- Carries the grip motor inside a rotating wrist and passes the roll torque forward.
- Datum: the motor's front face, on the axis; forward is positive.
- Motor: 22 mm across, 62 mm long, centring boss 10 mm, four M2.5 x 8 screws on a 17 mm circle with 4.5 mm of thread. Two solder tags, 14 mm apart, stand 3 mm out of its rear.
- Ahead: a housing with an M27 x 1 inside thread and a step at +7 mm. A screw journal of 9.95 mm turns on the axis from +2.5 mm. A washer 10 x 20 mm presses on the front end with 120 N from the water at depth, and with up to 400 N when the motor drives the jaws against their open stop.
- Behind: a plug 22.15 mm across reaches in from -79.5 to -72.5 mm, held by a 3 mm cross pin at -76 mm.
- All turns inside a 27 mm bore that ends at -1.5 mm.
- Torque: 2.2 N m; 10 N m when the thread is set.
- Dry. 100 a year.

Between the 22 mm motor and the 27 mm bore there is room for a thin tube only. It is 25.4 mm outside and 22.2 mm inside, which leaves 0.8 mm of running clearance and a 1.6 mm wall. The M27 thread is wider than the tube, but it starts past the end of the bore.

Roll torque enters at the cross pin: 2.2 N m puts about 92 N on each wall, or 19 MPa on 3 x 1.6 mm. Aluminium takes that easily.

The front is a 7 mm web. Its 10 mm hole centres the motor's boss and guides the screw's journal. Counterbores leave 4.2 mm under the screw heads, so 3.8 mm of each screw enters the motor.

Two 9 mm holes at the tags let a soldering iron in once the motor is fitted. Two flats, 24 mm apart at the rear, take the spanner; the wall is 0.9 mm there, and the plug backs it.

The part in build123d (millimetres):

```python
"""Grip sleeve. z runs forward on the axis; the brief's datum, the motor's front face, lies at z = 13.5 (GRIP_FACE)."""

import math
from functools import cache
from typing import NamedTuple
from build123d import *

SIDES = (-1, 1)
DOWN = (0, 0, -1)
PITCH = {2: 0.4, 2.5: 0.45, 3: 0.5, 4: 0.7, 5: 0.8, 10: 1}  # thread pitches by diameter
TAG_L = 3
SLEEVE_FLATS = 24
ARM_MOTOR_D = 22
ARM_MOTOR_L = 62
ARM_MOTOR_HOLES = 17
ARM_MOTOR_PILOT = 10
GRIP_FACE = 13.5
GRIP_SCREW_SEAT = 4.2
GRIP_SCREW_ROOM = 4.8
MOTOR_ROOM = ARM_MOTOR_D + 0.2
SLEEVE_D, SLEEVE_THREAD, SLEEVE_FROM, SLEEVE_TO, PLUG_L, DOWEL_D = 25.4, 27, -66, 20.5, 7, 3  # M27 x 1


class Bore(NamedTuple):
    """A drilled hole; depth is to the drill's tip, and thread the length that is tapped to d."""
    at: tuple
    along: tuple
    d: float
    depth: float
    thread: float = 0
    ream: bool = False
    sink: float = 0


def polar(r, angle, *rest):
    return (r * math.cos(math.radians(angle)), r * math.sin(math.radians(angle)), *rest)


def facing(at, z, x=None):
    """The place at a point whose z axis points along z."""
    return Location(Plane(tuple(at), z_dir=tuple(z)) if x is None else Plane(tuple(at), x_dir=tuple(x), z_dir=tuple(z)))


def outline(plane, *path):
    """A closed sketch. A point is (u, v), (u, v, "C", chamfer) or (u, v, "R", fillet); a number between two points is the radius of an arc."""
    with BuildSketch(plane) as sketch:
        with BuildLine():
            last, radius = path[0], None
            for item in (*path[1:], path[0]):
                if not isinstance(item, tuple):
                    radius = item
                    continue
                RadiusArc(last[:2], item[:2], radius) if radius else Line(last[:2], item[:2])
                last, radius = item, None
        make_face()
        for u, v, kind, size in (p for p in path if isinstance(p, tuple) and len(p) == 4):
            corner = sketch.vertices().sort_by_distance((u, v, 0))[0]
            chamfer(corner, size) if kind == "C" else fillet(corner, size)
    return sketch.sketch


def profile(*path):
    """The half section (radius, z) of a turned piece."""
    return outline(Plane.XZ, *path)


def drill(bores):
    """Cuts the holes into the piece that is being built."""
    holes = []
    for b in bores:
        r = (b.d - PITCH[b.d] if b.thread else b.d) / 2
        mouth = [(b.sink / 2, 0), (b.d / 2, (b.sink - b.d) / 2)] if b.sink else [(b.d / 2, 0)]
        tapped = [(b.d / 2, b.thread), (r, b.thread)] if b.thread else []
        section = profile((0, 0), *mouth, *tapped, (r, b.depth - 0.6 * r), (0, b.depth))
        holes.append(revolve(facing(b.at, b.along) * section, Axis(b.at, b.along), mode=Mode.PRIVATE))
    add(holes, mode=Mode.SUBTRACT)


def radial(r, angle, z, *sizes, **more):
    return Bore(polar(r, angle, z), polar(-1, angle, 0), *sizes, **more)


def standing(z, d, height, mode=Mode.ADD, at=(0, 0)):
    """A cylinder from z upward."""
    with Locations((*at, z + height / 2)):
        Cylinder(d / 2, abs(height), mode=mode)


def block(x, y, z, mode=Mode.ADD):
    """A box between the two values of each axis."""
    with Locations(tuple(sum(span) / 2 for span in (x, y, z))):
        Box(*(abs(span[1] - span[0]) for span in (x, y, z)), mode=mode)


PLUG_PIN_Z = SLEEVE_FROM + PLUG_L / 2
ARM_MOTOR_SCREWS = [polar(ARM_MOTOR_HOLES / 2, 45 + 90 * k) for k in range(4)]


def tag_windows(d, face):
    """Two holes through which a motor's tags are soldered."""
    return [radial(d / 2, a, face - ARM_MOTOR_L - TAG_L, 9, 7) for a in (0, 180)]


def motor_screw_holes(face, wall):
    return [Bore((x, y, face + wall), DOWN, 2.7, wall + 1.5) for x, y in ARM_MOTOR_SCREWS]


PLUG_PIN_BORE = radial(SLEEVE_D / 2, 90, PLUG_PIN_Z, DOWEL_D, SLEEVE_D + 2, ream=True)
SLEEVE_BORES = [PLUG_PIN_BORE, *tag_windows(SLEEVE_D, GRIP_FACE)]


@cache
def make_grip_sleeve():  # carries the grip motor round with the wrist
    r, room, pilot = SLEEVE_D / 2, MOTOR_ROOM / 2, ARM_MOTOR_PILOT / 2
    with BuildPart() as sleeve:
        revolve(profile((r, SLEEVE_FROM), (r, GRIP_FACE), (SLEEVE_THREAD / 2, GRIP_FACE, "C", 0.5), (SLEEVE_THREAD / 2, SLEEVE_TO, "C", 0.5), (pilot, SLEEVE_TO), (pilot, GRIP_FACE),
                        (room, GRIP_FACE), (room, SLEEVE_FROM, "C", 0.3)), Axis.Z)
        for at in ARM_MOTOR_SCREWS:
            standing(GRIP_FACE + GRIP_SCREW_SEAT, GRIP_SCREW_ROOM, SLEEVE_TO - GRIP_FACE, Mode.SUBTRACT, at)
        for s in SIDES:  # the plug backs the flats
            block((s * SLEEVE_FLATS / 2, s * SLEEVE_D), (-r, r), (SLEEVE_FROM, SLEEVE_FROM + PLUG_L), Mode.SUBTRACT)
        drill(SLEEVE_BORES + motor_screw_holes(GRIP_FACE, SLEEVE_TO - GRIP_FACE))
    return sleeve.part


result = make_grip_sleeve()
```
